A small suction fan runs at 24,000 rpm in a window cleaning robot. Its bladed wheel, 66 mm across and made of PA6-GF30, is open on the inlet side, and this part closes it. Depths are from the face that the blades touch, toward the inlet.

- Eleven blades, whose middle lines are arcs of 26 mm radius from 13.5 to 31.7 mm off the axis, swept back by 55°.
- Each blade ends in a wedge 0.5 mm high, 1.09 mm wide at its foot, with sides leaning by 25°. The wedges must centre this part, and the joint is permanent.
- Inlet: 22 mm across.
- The fixed plate in front has a 25.4 mm hole and lies between 3.3 and 5.3 mm deep. The fan can sit 0.3 mm off centre in it. Little air may leak back there.
- The finished rotor is balanced to G6.3, and can be reached only from the inlet side.
- 100,000 a year.

Since it is welded to a PA6-GF30 wheel, it is moulded in the same material. Three gates on the neck fill it evenly outward.

It is a 66 mm disc, 1.5 mm thick. Eleven grooves, 0.5 mm deep, match the wedges on the blades. They centre the disc without play, and the ultrasonic weld starts on their flanks.

A neck with a 1.2 mm wall reaches down to 5.3 mm, through the full thickness of the fixed plate. It is 24.4 mm across and so leaves 0.5 mm all round, enough for 0.3 mm off centre. The gap is π x 24.9 x 0.5 = 39 mm², a tenth of the inlet. The inlet's inner edge is rounded by 1 mm, where the air turns outward.

Under the rim runs a bead 1 mm high and 1.5 mm wide at its edge. It is stock for balancing: it faces the inlet side and lies at the largest radius, where the least material has to be milled off.

The part in FreeCAD (millimetres):

```python
"""Impeller shroud. The blades touch its face at z = 1.5, and the inlet lies toward -z. Its neck runs in the hole of the fixed plate. The bead under its rim is the stock for balancing."""

import math
import FreeCAD as App
import Part
from FreeCAD import Vector

DRAFT = 0.7  # degrees, on ribs, bosses and inner walls
IMPELLER_D, INLET_D, BLADES, BLADE_T, BLADE_H, BLADE_SWEEP, BLADE_R, IMPELLER_T = 66, 22, 11, 1.2, 4.5, 55, 26, 1.5
NECK_WALL = 1.2
NECK_L = 3.8
BALANCE_W = 1.5
BALANCE_H = 1
SCARF_H, SCARF_ANGLE = 0.5, 25  # the welded joint at the blades' tips


def peg(d, z0, z1, angle=DRAFT):
    """A boss or a cored hole, d across at z0, narrowing toward z1."""
    high = abs(z1 - z0)
    return Part.makeCone(d / 2, d / 2 - high * math.tan(math.radians(angle)), high, Vector(0, 0, z0), Vector(0, 0, z1 - z0))


def polar(r, degrees):
    return Vector(r * math.cos(math.radians(degrees)), r * math.sin(math.radians(degrees)), 0)


def blade(thickness, z):
    """Backward-curved for a fan that turns anticlockwise."""
    start = Vector(INLET_D / 2 + 2.5, 0, 0)
    end = polar(IMPELLER_D / 2 - 1.3, -BLADE_SWEEP)
    chord = end - start
    half = chord.Length / 2
    bulge = Vector(-chord.y, chord.x, 0).normalize()
    centre = (start + end) * 0.5 - bulge * math.sqrt(BLADE_R**2 - half**2)

    # directions from the arc's centre to its ends, and along the arc there
    u0 = (start - centre) * (1 / BLADE_R)
    u1 = (end - centre) * (1 / BLADE_R)
    t0 = Vector(u0.y, -u0.x, 0)
    t1 = Vector(u1.y, -u1.x, 0)

    h = thickness / 2
    outer, inner = BLADE_R + h, BLADE_R - h
    a, b = centre + u0 * outer, centre + u1 * outer
    c, d = centre + u1 * inner, centre + u0 * inner
    wire = Part.Wire([
        Part.Arc(a, centre + bulge * outer, b).toShape(),
        Part.Arc(b, end + t1 * h, c).toShape(),
        Part.Arc(c, centre + bulge * inner, d).toShape(),
        Part.Arc(d, start - t0 * h, a).toShape(),
    ])
    return wire.translated(Vector(0, 0, z))


def scarfs(z):
    """The wedges on the blades' tips, from z down; they centre the shroud without play, and start the ultrasonic weld."""
    thickness = BLADE_T - 2 * BLADE_H * math.tan(math.radians(DRAFT))
    tip = thickness - 2 * SCARF_H * math.tan(math.radians(SCARF_ANGLE))
    one = Part.makeLoft([blade(thickness, z), blade(tip, z - SCARF_H)], True, True)
    return [one.rotated(Vector(0, 0, 0), Vector(0, 0, 1), i * 360 / BLADES) for i in range(BLADES)]


shroud = Part.makeCylinder(IMPELLER_D / 2, BALANCE_H + IMPELLER_T, Vector(0, 0, -BALANCE_H))
shroud = shroud.cut(peg(IMPELLER_D - 2 * BALANCE_W, -BALANCE_H, 0, 15))
shroud = shroud.fuse(peg(INLET_D + 2 * NECK_WALL, 0, -NECK_L)).removeSplitter()
shroud = shroud.cut(peg(INLET_D + 0.1, IMPELLER_T, -NECK_L))
inlet_edge = [e for e in shroud.Edges
              if abs(e.CenterOfMass.z - IMPELLER_T) < 0.01 and e.Length < math.pi * (INLET_D + 1)]
shroud = shroud.makeFillet(1, inlet_edge)
shroud = shroud.cut(scarfs(IMPELLER_T))

result = shroud
Part.show(result)
```
